Three arms close round a 20 mm ball that enters a boat's docking funnel. This part guides them. Datum: back of the funnel's plate, on its axis; z inward, y up.

- Plate: 80 mm across, throat 22; M3 screws at (±29, 15) and (±12, −31); keys 9.5 wide, 4 high, radius 30.5 to 37, at 90°, 210° and 330°.
- Arms at the same angles: stems 9.6 mm, centred at z = 9.1, stroke 7. Heads 26 wide, reaching out to 20 when open, back to z = 15.8.
- Pegs on 8 mm feet run at radius 16.5 to 23.5, back to a cam disk at z = 21.5.
- The ball stops with its centre near z = 9.3, pushed by up to 36 N.
- A light beam between 6 mm optics must go dark only in the last 2 mm.
- A servo cage behind centres by a 75.6 mm spigot ending at z = 21.
- Arms are laid in from the front. Must drain. 12 a year.

Everything here is channels that meet, in a dozen pieces a year, so the housing is sintered in PA12, which also slides well against the arms.

The stem channels are 10.1 mm wide and open toward the plate. Each arm is laid in with its slot in sight, and the plate's keys then enter the same slots and locate the housing. Slots 8.5 mm wide and 16 mm long let the pegs through to the cam. The pegs' feet sweep 15 mm and the open heads reach out to 20 mm. Sintered parts scatter by some 0.3 mm, so in slots and walls of just that size an arm could stop short and stall the servo. The slots therefore leave the feet 0.5 mm at each end, and the chamber's walls stand at 20.5 mm, 0.5 mm clear of the heads.

The chamber is 18.2 mm deep. A 9 mm hole in its floor forms a ring seat, which stops the ball with its centre at 9.3 mm. Three ribs between the arms, 3 mm thick, keep 0.3 mm off the ball and draw back at the front as a lead-in.

The 1.6 mm beam crosses at z = 16.8. The ball's back stops at 19.3 mm, so the beam is fully dark for the last 1.7 mm.

A lip 2 mm high with a 76 mm bore centres the cage. A 12 mm opening at the bottom drains the chamber. The housing stays solid to either side of the top arm. Pockets there, 17 mm wide and 34° from the top, would save only some 3 g each, and they would face upward with no outlet and each hold about 1.6 ml of water.

The part in build123d (millimetres):

```python
"""Guide housing."""

from build123d import *

M3_CLEAR = 3.4
LEAD_IN = 0.3
THROAT_R = 11
PLATE_R = 40
PLATE_SCREWS = [(-29, 15), (29, 15), (-12, -31), (12, -31)]
SOCKET_R = 10.3  # takes the dock's ball stud of 20
THROAT_EASE, GUIDE_LEAD = 0.5, 4  # the throat's back edge is eased, and the guides behind it have a lead-in
THIRDS = (0, 120, 240)
ARM_Z = 9.1
HEAD_BACK = 13
STEM_D = 9.6
GUIDE_RIB = 3  # three ribs between the arms keep the ball within 0.7 of the axis
PEG_FOOT_D = 8
PEG_R = 16.5
ARM_STROKE = 7
END_PLAY = 0.5  # past each end of the stroke, for the scatter of sintered parts
HOUSING_L = 21
LIP = 2
GATE_Z = 16.8
GATE_D = 1.6
OPTIC_X = 26
UP = (Align.CENTER, Align.CENTER, Align.MIN)
CUT = Mode.SUBTRACT
X, Y, Z = Vector(1, 0, 0), Vector(0, 1, 0), Vector(0, 0, 1)
BOTH = (-1, 1)


def facing(at, way):
    """A place whose z points that way."""
    return Location(Plane(origin=at, z_dir=way))


def outline(points, plane=Plane.XZ):
    with BuildSketch(plane) as sketch:
        with BuildLine():
            Polyline(*points, close=True)
        make_face()
    return sketch.sketch


def block(xs, ys, zs, mode=Mode.ADD):
    with Locations((xs[0], ys[0], zs[0])):
        Box(xs[1] - xs[0], ys[1] - ys[0], zs[1] - zs[0], align=Align.MIN, mode=mode)


def boss(d, length, at=(0, 0, 0), way=Z, mode=Mode.ADD):
    with Locations(facing(at, way)):
        Cylinder(d / 2, length, align=UP, mode=mode)


def bore(d, depth, at=(0, 0, 0), way=Z):
    boss(d, depth, at, way, CUT)


def seat(d, depth, at=(0, 0, 0), way=Z):
    """A bore with a lead-in at its mouth."""
    with Locations(facing(at, way)):
        Cone(d / 2 + LEAD_IN, d / 2, LEAD_IN, align=UP, mode=CUT)
    bore(d, depth, at, way)


def about(width):
    return (-width / 2, width / 2)


guide, room = STEM_D + 0.5, HEAD_BACK + ARM_STROKE + END_PLAY
with BuildPart() as housing:
    boss(2 * PLATE_R, HOUSING_L + LIP)
    seat(2 * (PLATE_R - LIP), LIP, (0, 0, HOUSING_L + LIP), -Z)
    corners = [Vector(s * (HEAD_BACK + 0.5), room).rotate(Axis.Z, a) for a in THIRDS for s in (1, -1)]
    extrude(outline(corners, Plane.XY), amount=2 * ARM_Z, mode=CUT)
    with PolarLocations(0, 3):
        bore(guide, PLATE_R, (0, 1, ARM_Z), Y)
        block(about(guide), (0, PLATE_R), (0, ARM_Z), CUT)
    with BuildSketch(Plane.XY.offset(ARM_Z)):  # ways for the pegs
        with PolarLocations(PEG_R + ARM_STROKE / 2, 3, 90):
            SlotOverall(ARM_STROKE + PEG_FOOT_D + 2 * END_PLAY, PEG_FOOT_D + 0.5)
    extrude(amount=HOUSING_L, mode=CUT)
    bore(9, HOUSING_L)  # the ball seats here
    block(about(12), (-PLATE_R, 0), (4, 2 * ARM_Z), CUT)  # drain
    rib = [(THROAT_R + THROAT_EASE, 0), (OPTIC_X, 0), (OPTIC_X, 2 * ARM_Z), (SOCKET_R, 2 * ARM_Z), (SOCKET_R, GUIDE_LEAD)]
    for a in THIRDS:
        extrude(outline(rib, Plane.XZ.rotated((0, 0, a + 30))), amount=GUIDE_RIB / 2, both=True)
    block(about(18), (35, PLATE_R), (4, HOUSING_L - 4), CUT)  # window over the top arm
    for s in BOTH:
        bore(GATE_D, OPTIC_X, (0, 0, GATE_Z), X * s)
        bore(6.3, PLATE_R, (s * OPTIC_X, 0, GATE_Z), X * s)
    with Locations(*PLATE_SCREWS):
        bore(M3_CLEAR, HOUSING_L)

result = housing.part
```
